- Closes the slot in a wafer chamber's floor and carries the actuator of a slit valve below it. 300 a year.
- Datum: stem axis and mounting face.
- Floor: slot 222 x 45 mm, corners R10; M8 threads on 258 x 53; two 8 mm dowels 258 apart, 8 off the axis, away from the gate's seat.
- Stem: 35 mm, must not touch. It tilts 1.74° about a point 39 mm behind the mounting face, then moves back 56.5 mm.
- Bellows end ring: 63.6 mm square, 7 thick, corners R7, with a 45 mm face O-ring and screw holes for M4 on 51 x 51. Actuator depth is short.
- Two rails: tenons 39.92 wide, 3.8 long, 42 to 56 mm from the axis. They enter 19 mm further out and slide inward.
- Actuator feet: M8 screws on 148 x 55, reaching 12 mm in.
- Two 6 x 8 mm buffers, 36 mm either side, standing 5.7 mm out behind.
- Gate load 3.3 kN, 130 mm ahead. Vacuum 1e-6 Pa in front, air behind, 60 °C.

The flange is both vacuum wall and frame: 3.3 kN at 130 mm puts about 430 N m through it. I mill it from 304 plate, which suits 300 a year and gives clean seal faces.

It is 280 x 70 x 22 mm. The blind, flat-bottomed M8 holes for the feet lie over the O-ring groove, and at 22 mm about 2.6 mm of metal remains between them, so no thread opens into the vacuum. The groove is 4 x 2.3 mm for a 3 mm cord, squeezed 23%. It leaves 0.5 mm of land beside the floor slot's long edges.

The bellows ring sits in a 9 mm deep pocket, which saves that much depth. The 43 mm bore leaves 4 mm round the stem, whose tilt uses up to 2.9 mm at the mounting face when the gate is open.

The mortises are 40 mm long, so the rails can enter outside their final place and slide in. One dowel gets a hole and the other an 11 mm slot, which forgives spacing errors. Being off centre, they allow only one way round.

CAD program (build123d, mm):

```python
"""Bonnet flange."""

from build123d import *

THICK = 70
GLUE = 0.1
EDGE = 0.5
SIDES = (-1, 1)
PITCH = {2: 0.4, 3: 0.5, 4: 0.7, 5: 0.8, 6: 1, 8: 1.25}
CORE = {2: 1.6, 3: 2.5, 4: 3.3, 5: 4.2, 6: 5, 8: 6.8}
CLEAR = {3: 3.4, 4: 4.5, 5: 5.5, 6: 6.6, 8: 9}
CBORE = {4: 8, 5: 10, 6: 11, 8: 14}
BONNET_L, BONNET_T = 280, 22
BONNET_BORE = 43
MOUNT_HOLES, MOUNT_SINK = (258, 53), 9
LOCATOR_D, LOCATOR_Z, LOCATOR_H, LOCATOR_SLOT = 8, 8, 12, 11  # hole and slot for the chamber's dowels, off centre: it fits one way only
BUFFER_D = 6
BUFFER_SUNK = 2.3
BUFFER_Y = 36
BONNET_SEAL = (232, 50, 12)
BONNET_GROOVE_W, BONNET_GROOVE_H = 4, 2.3
NEST, NEST_R, NEST_H = 64, 7, 9  # pocket for the bellows flange
FOOT_TAP, RING_TAP = 14, 6.2
FOOT_HOLES = (148, 55)
TENON_W = 40
MORTISE_Y = 60
MORTISE_L = 40
MORTISE_H = 4
MORTISE_R = 2
RING_HOLES = (51, 51)
UP = (Align.CENTER, Align.CENTER, Align.MIN)
DOWN = (Align.CENTER, Align.CENTER, Align.MAX)


def corners(across, up):
    return [(a * across / 2, b * up / 2) for a in SIDES for b in SIDES]


def drilled(d, depth):
    Cylinder(d / 2, depth, align=DOWN, mode=Mode.SUBTRACT)


def tapped(m, depth):
    drilled(m, depth)
    drilled(CORE[m], depth + 2.5 * PITCH[m])


def counterbored(m, sink):
    CounterBoreHole(CLEAR[m] / 2, CBORE[m] / 2, sink)


def make_frame(line, width, height):
    """A band of one width along a rounded rectangle."""
    a, b, r = line
    with BuildPart() as band:
        with BuildSketch():
            RectangleRounded(a + width, b + width, r + width / 2)
            RectangleRounded(a - width, b - width, r - width / 2, mode=Mode.SUBTRACT)
        extrude(amount=height)
    return band.part


def mortises():
    with BuildSketch() as pockets, Locations([(s * MORTISE_Y, 0) for s in SIDES]):
        RectangleRounded(MORTISE_L, TENON_W, MORTISE_R)
    return pockets.sketch


with BuildPart() as bonnet:
    Box(BONNET_L, THICK, BONNET_T, align=UP)
    chamfer(bonnet.edges().filter_by(Axis.Z), EDGE)
    chamfer(bonnet.edges().filter_by(Plane.XY), EDGE)
    extrude(Pos(Z=BONNET_T) * mortises(), -MORTISE_H, mode=Mode.SUBTRACT)
    chamfer(bonnet.faces().sort_by(Axis.Z)[-1].inner_wires().edges(), EDGE)
    with BuildSketch():
        with Locations((MOUNT_HOLES[0] / 2, LOCATOR_Z)):
            Circle(LOCATOR_D / 2)
        with Locations((-MOUNT_HOLES[0] / 2, LOCATOR_Z)):
            SlotOverall(LOCATOR_SLOT, LOCATOR_D)
    extrude(amount=LOCATOR_H, mode=Mode.SUBTRACT)
    Hole(BONNET_BORE / 2)
    add(make_frame(BONNET_SEAL, BONNET_GROOVE_W, BONNET_GROOVE_H), mode=Mode.SUBTRACT)
    with BuildSketch(Plane.XY.offset(BONNET_T)):
        RectangleRounded(NEST, NEST, NEST_R)
    extrude(amount=-NEST_H, mode=Mode.SUBTRACT)
    with Locations((0, 0, BONNET_T)):
        with Locations(corners(*MOUNT_HOLES)):
            counterbored(8, MOUNT_SINK)
        with Locations(corners(*FOOT_HOLES)):
            tapped(8, FOOT_TAP)
        with Locations([(s * BUFFER_Y, 0) for s in SIDES]):
            drilled(BUFFER_D + GLUE, BUFFER_SUNK)
    with Locations((0, 0, BONNET_T - NEST_H)), Locations(corners(*RING_HOLES)):
        tapped(4, RING_TAP)

result = bonnet.part
```
